- Holds the emergency stop button on a robot's back, so that it can be hit through an opening in the back cover.
- Datum: rear face of the torso's frame plate, at the button's height.
- The plate has two M4 threads, 36 mm either side of the button's axis.
- Between them it has a 40 mm hole, its middle 10 mm above that axis. Two 2 mm cables for the neck come up from below, 13 mm behind the plate, and turn into it; they need a free way.
- The button's seat lies 54 mm behind the plate. It needs a 22 mm panel hole; its body reaches 32 mm forward of the seat, with wires behind that. It is clamped by a nut 26 mm across flats.
- The back cover's inside is 60 mm from the plate just below the button, and leans in to 56 mm at 17 mm above its axis.
- People strike the button with a fist: allow 250 N straight on.
- Indoors, 100 a year.

A slap must reach the frame without passing through the thin back cover, so the button gets a bridge of its own. It is a hat-shaped strip 34 mm wide, printed in PA12: deck, two legs and two feet in one piece, with no tool to pay for at 100 a year.

The deck is 5 mm thick with a 22.3 mm hole. Its legs stand 44 mm apart inside, and the button's 29.5 mm flange spreads the blow to within about 7 mm of them. Beside the hole 11.7 x 5 mm of section remains: 125 N × 7.25 mm / 49 mm³ = 19 MPa, under half of what PA12 bears.

The legs are 5 mm thick and spread slightly toward the frame. Between them the button's body has 22 mm left for its wires and the neck's two cables, and the feet stay clear of the cables' hole. The feet are 4 mm thick and reach 42 mm out, so a driver gets straight at both M4 screws beside the legs.

The model, in build123d:

```python
"""Stop bracket. x points to the rear, and the frame plate's rear face lies at x = 47; z is up, and the button's axis lies at z = 1100."""

from build123d import *

CUT = Mode.SUBTRACT
UP = (Align.CENTER, Align.CENTER, Align.MIN)
FACING = {"+x": Rot(0, 90, 0), "-x": Rot(0, -90, 0), "+y": Rot(-90, 0, 0), "-y": Rot(90, 0, 0), "+z": Rot(0, 0, 0), "-z": Rot(180, 0, 0)}
CLEAR = {1.6: 1.8, 2: 2.2, 2.5: 2.9, 3: 3.4, 4: 4.5, 5: 5.5, 6: 6.6, 8: 9}


def seat(x, y, z, facing="+z"):
    """A place on a face; its z points out of the material."""
    return Pos(x, y, z) * FACING[facing]


def shifted(seats, dz):
    return [at * Pos(0, 0, dz) for at in seats]


def disc(d, z0, z1, mode=Mode.ADD, at=(Location(),)):
    with Locations(*shifted(at, z0)):
        Cylinder(d / 2, z1 - z0, align=UP, mode=mode)


def outline(points, radius=0):
    """A face through points (u, v) or (u, v, corner radius)."""
    with BuildSketch() as sketch:
        Polygon(*[p[:2] for p in points], align=None)
        for p in points:
            if r := p[2] if len(p) > 2 else radius:
                fillet(sketch.vertices().sort_by_distance((*p[:2], 0))[0], r)
    face = sketch.sketch.face()
    return face if face.normal_at().Z > 0 else -face


def both_ways(half):
    """An outline that is symmetric about u = 0, from its half."""
    return half + [(-p[0], *p[1:]) for p in half[::-1] if p[0]]


def prism(face, a, b, mode=Mode.ADD, view=Plane.XY):
    """The face, laid in the view's plane and extruded from a to b along its normal."""
    extrude(view.offset(a) * face, amount=b - a, dir=view.z_dir, mode=mode)


def holes(seats, d, depth):
    disc(d, -depth, 0, CUT, seats)


STOP_BUTTON = (0, 22, "one-piece mushroom stop switch M22, latching, 2 NC, solder tabs", "red plastic", 60)
FRAME_IN, FRAME_T = 42, 5  # the frame plate's front face, and its thickness
FRAME_OUT = FRAME_IN + FRAME_T
STOP_AT = seat(101, 0, 1100, "+x")
STOP_DECK = 5
STOP_SEATS = [seat(FRAME_OUT + 4, y, STOP_AT.position.Z, "+x") for y in (-36, 36)]

x, _, z = STOP_AT.position
with BuildPart() as bracket:
    half = [(22, x - STOP_DECK, 3), (24, FRAME_OUT), (42, FRAME_OUT), (42, FRAME_OUT + 4), (29, FRAME_OUT + 4, 2), (27, x, 4)]
    prism(Rot(0, 0, -90) * outline(both_ways(half)), z - 17, z + 17)
    holes([STOP_AT], STOP_BUTTON[1] + 0.3, STOP_DECK)
    holes(STOP_SEATS, CLEAR[4], 4)

result = bracket.part
```
